Please close the end of the hood over a wafer-washing station with a panel that comes off with hand tools.

The hood's frame is stainless tube, and its outer end face is y = 0. Put x = 0 at the outer edge of the front corner post and z = 0 at the underside of the lower cross rail.

- Front corner post: x 0 to 25. Lane corner post: x 402 to 427.
- Cross rails: z 0 to 25 and 795 to 820; the hood ends at 820.
- Two upright studs, 20 mm wide, centred on x 43.5 and 383.5.
- M4 threads on both stud lines, at z 12.5, 210, 505 and 807.5.

Keep clear of the lane corner post. Spray and mist of pure water reach the inside, and people lean a hand on the outside. It is wiped with alcohol. We make 40 machines a year, with one such panel each.

The frame already has rails and studs in one plane, so the sheet can be flat: 1.5 mm stainless 304, laser-cut and passivated, with no folds. Wet inside and wiped outside, it needs no paint.

The sheet is 399 mm wide and 825 mm high. It starts flush with the front post and stops 3 mm short of the lane post, as asked. By itself it leaves a slot 3 mm wide and 770 mm high beside the lane post, from rail to rail, open to spray. So a 12 mm cord of closed-cell EPDM sponge is fitted with the panel, pressed into the 8.5 mm gap between the stud and the lane post, behind the sheet. The gap squeezes it by 3.5 mm, which holds and seals it, and it is cut 775 mm long, so that its ends press on the rails. EPDM stands water and alcohol; silicone can give off traces that spoil wafers. The cord stays in the frame when the panel comes off. The model is of the sheet alone. The sheet hangs 5 mm below the lower rail, so that drops running down the outside don't meet the joint, and ends level with the hood's top.

Eight M4 screws hold it, in 4.5 mm holes. None is more than 303 mm from the next up the studs, so a hand's push is carried by the studs and not by a free sheet 800 mm high.

It weighs 399 × 825 × 1.5 × 7.9 × 10⁻⁶ = 3.9 kg, which one person can hold while the screws come out. Corners are rounded to 2 mm.

The model, in OpenSCAD:

```openscad
// Hood end panel.
// The origin is the lower corner of its outer face, at the front post:
// z = 0 is 5 mm below the lower rail, and y = 0 is 1.5 mm outside the frame's end face.

$fn = 96;

HEIGHT = 2090;
SHEET = 1.5;
TUBE = 25;
HOOD_FRONT_X = 75;
HOOD_LANE_X = 477;
WINDOW_Z = 1270;
TOP_Z = HEIGHT - TUBE;
CLEARANCE = 4.5;  // M4
LANE_FACE_X = HOOD_LANE_X + TUBE;
CROSS_RAIL_ZS = [WINDOW_Z, TOP_Z];
STUD_SCREW_ZS = [1480, 1775];
HOOD_END = [HOOD_LANE_X - HOOD_FRONT_X - 3, SHEET, HEIGHT - WINDOW_Z + 5];  // a sponge cord in the frame closes the 3 mm beside the lane post
HOOD_END_Z = WINDOW_Z - 5;  // height of the panel's lower edge in the machine
SCREW_MID_X = (HOOD_FRONT_X + LANE_FACE_X) / 2 - HOOD_FRONT_X;
radius = 2;
eps = 0.1;

module oblong(w, h, r) {
    translate([r, r])
        offset(r = r)
            square([w - 2 * r, h - 2 * r]);
}

// Clearance holes through the sheet, at heights in the machine.
module clear(zs) {
    for (x = [-170, 170], z = zs)
        translate([SCREW_MID_X + x, -eps, z - HOOD_END_Z])
            rotate([-90, 0, 0])
                cylinder(d = CLEARANCE, h = SHEET + 2 * eps);
}

difference() {
    translate([0, SHEET, 0])
        rotate([90, 0, 0])
            linear_extrude(height = SHEET)
                oblong(HOOD_END[0], HOOD_END[2], radius);
    clear([for (z = CROSS_RAIL_ZS) z + TUBE / 2]);
    clear(STUD_SCREW_ZS);
}
```
